- Joins a robotic mower's drive shaft to its plastic rear wheel; two per mower, 40,000 a year.
- Distances run outward along the shaft from the end face of a 16 mm steel sleeve, against which the hub is clamped.
- Shaft: a hexagon, 10 mm across flats, that ends at 16.5 mm.
- At 17 mm: a steel washer, 20 mm across, under an M8 nut. The nut's clamp must reach the sleeve without passing through plastic.
- Wheel: glass-filled polypropylene with a 4 mm web between 13 and 17 mm. Its pocket inboard of the web will be shaped to suit the hub.
- Inboard of the web, stay within 21 mm across; clips of the wheel's cap pass there.
- Torque: 7 N·m peak, both ways. Radial load: 58 N.
- Wet grass and hosing. The wheel must come off for service.

Plastic on a 10 mm hexagon would be pressed too hard. With 7 N·m spread over six half flats 13 mm long, and the pressure rising toward the corners, its mean is about 16 MPa. On a 16 mm hexagon it falls to 6 MPa. So the hub is a metal step between the two.

I die-cast it in A380. The outer hexagon grows from 16 mm at the web to 16.7 mm at its foot, which is the mould's draft and also lets the wheel slide on easily. The bore is cast round, 9.3 mm in the middle and 9.9 mm at the ends, and then broached to a 10.05 mm hexagon. A drafted hexagon would touch the shaft only at its narrowest place.

A 14 mm nose, 4 mm long, passes through the web to the washer. The nut clamps nose, hub and sleeve metal to metal, while the web is merely held between shoulder and washer.

The model, in CadQuery:

```python
"""Wheel hub. Carries the nut's clamp to the sleeve and the torque into the wheel, whose web lies between its shoulder and the washer"""

import math
import cadquery as cq

WEB_Z, HUB_Z = 36, 19  # from the wheel's inner face
SHAFT_HEX = 10
HUB_HEX = 16
HUB_NOSE = (14, 4)
HUB_BORE = SHAFT_HEX + 0.05


def lean(length, degrees):
    return abs(length) * math.tan(math.radians(degrees))


def across_corners(flats):
    return 2 * flats / math.sqrt(3)


def hub_casting():
    """z counts outward from the wheel's inner face, so the sleeve's end face, the brief's zero, lies at z = 19."""
    nose, rise = HUB_NOSE
    height = WEB_Z - rise - HUB_Z
    body = (
        cq.Workplane("XY", origin=(0, 0, HUB_Z))
        .polygon(6, across_corners(HUB_HEX + 2 * lean(height, 1.5)))
        .workplane(offset=height)
        .polygon(6, across_corners(HUB_HEX))
        .loft(ruled=True)
    )
    boss = (
        cq.Workplane("XY", origin=(0, 0, WEB_Z - rise))
        .circle(nose / 2 + lean(rise, 2))
        .extrude(rise, taper=2)
    )
    return body.union(boss)


bore = (
    cq.Workplane("XY", origin=(0, 0, HUB_Z))
    .polygon(6, across_corners(HUB_BORE))
    .extrude(WEB_Z - HUB_Z)
)

result = hub_casting().cut(bore)
```
